Between the steel shaft and the plastic rotor of a toy quadcopter's drive sits a carrier. It takes the rotor's torque, 7.7 mN m at peak, and its lift, 0.5 N. Owners change rotors often; the carrier stays on.

Interfaces, as heights on the shaft's axis above the ground:

- Shaft: a knurled neck of 1.8 mm from z 56 up to a ground end at z 62. The end is the stop that sets the float.
- Upper bush: bronze, 4 mm across, top face at z 55.9. The carrier runs on it when the rotor rests.
- Rotor: its socket is round with two flats, open at z 59.4 and closed at z 69.9, and widens toward its mouth by 0.7° a side. The round is 4.5 mm at the closed end and 4.76 mm at the mouth; the flats are 3.9 mm apart at z 64.4. A 1.4 mm screw, 5 mm long, comes down through the rotor from z 71.1.
- The gearbox is drawn out downward through a 6.0 mm hole with the carrier in place.

Make 240,000 a year.

PA6 suits both contacts: it slides well on an oiled bronze bush, and it stretches over a knurl without cracking. The carrier is injection moulded.

Its collar is 5 mm across, wide enough to run on the 4 mm bush and still pass the 6.0 mm hole. The bore is 1.74 mm, 0.06 mm tight on the neck, and its floor at z 62 meets the shaft's end.

Above the collar, the spigot follows the rotor's socket with 0.15 mm of play, so rotors slip on and off. The two flats carry the torque, and the screw only holds the rotor down. The screw bites 3.8 mm deep in a 1.1 mm pilot. A floor of 1.5 mm between pilot and bore keeps the stop solid. The top edge is chamfered to find the socket.

CAD program (FreeCAD, mm):

```python
"""Rotor carrier. It is pressed on until the floor of its bore meets the shaft's end, which leaves 0.3 of end float."""

import math
import FreeCAD as App
import Part
from FreeCAD import Vector

DRAFT = 0.7
PILOT = 1.1
LEAD_IN = 0.3
PLAY = 0.2                          # between mouldings that slip together
SHAFT_NECK_D = 1.8
SHAFT_TOP = 62
PRESS = 0.06
CARRIER_Z, CARRIER_D, CARRIER_TOP, SPIGOT_D, SPIGOT_FLATS = 56, 5, 69.9, 4.5, 3.9
HUB_Z = 59.4


def tan(degrees):
    return math.tan(math.radians(degrees))


def tapered(x, y, z0, z1, at, draft=DRAFT):
    """A centred block from z0 that narrows toward z1; it has the half widths x and y at the height `at`."""
    outlines = []
    for z in (z0, z1):
        by = (z - at) * tan(draft)
        a, b = x - by, y - by
        outlines.append(Part.makePolygon([Vector(-a, -b, z), Vector(a, -b, z), Vector(a, b, z), Vector(-a, b, z), Vector(-a, -b, z)]))
    return Part.makeLoft(outlines, True, True)


def post(d, z0, z1, draft=DRAFT):
    """A round post or pocket that has the diameter d at its tip z1 and widens toward its root z0."""
    height = abs(z1 - z0)
    return Part.makeCone(d / 2 + height * tan(draft), d / 2, height, Vector(0, 0, z0), Vector(0, 0, z1 - z0))


def lead_in(d, mouth, way):
    """A 45 degree cone at a mouth, which narrows to d along z (way 1) or against it (-1)."""
    return post(d, mouth, mouth + way * LEAD_IN, 45)


def pilot(mouth, end, d=PILOT):
    """The cored hole for a thread-forming screw."""
    return post(d - abs(end - mouth) * tan(DRAFT), mouth, end)


def spigot(play=0):
    """The two flats that drive a rotor, less a play."""
    drive = post(SPIGOT_D - play, HUB_Z - 0.5, CARRIER_TOP)
    # The cone's seam goes where a flat cuts it away, so each round side is a single face
    drive.rotate(Vector(0, 0, 0), Vector(0, 0, 1), 90)
    return drive.common(tapered(4, (SPIGOT_FLATS - play) / 2, HUB_Z - 1, CARRIER_TOP + 1, HUB_Z + 5))


carrier = post(CARRIER_D, CARRIER_Z, HUB_Z - PLAY)
carrier = carrier.fuse(spigot(0.15)).removeSplitter()
top_edges = [e for e in carrier.Edges if e.CenterOfMass.z > CARRIER_TOP - 0.001]
carrier = carrier.makeChamfer(0.3, top_edges)

neck_d = SHAFT_NECK_D - PRESS
carrier = carrier.cut(Part.makeCylinder(neck_d / 2, SHAFT_TOP - CARRIER_Z, Vector(0, 0, CARRIER_Z)))
carrier = carrier.cut(lead_in(neck_d, CARRIER_Z, 1))
carrier = carrier.cut(pilot(CARRIER_TOP, SHAFT_TOP + 1.5))

result = carrier
Part.show(result)
```
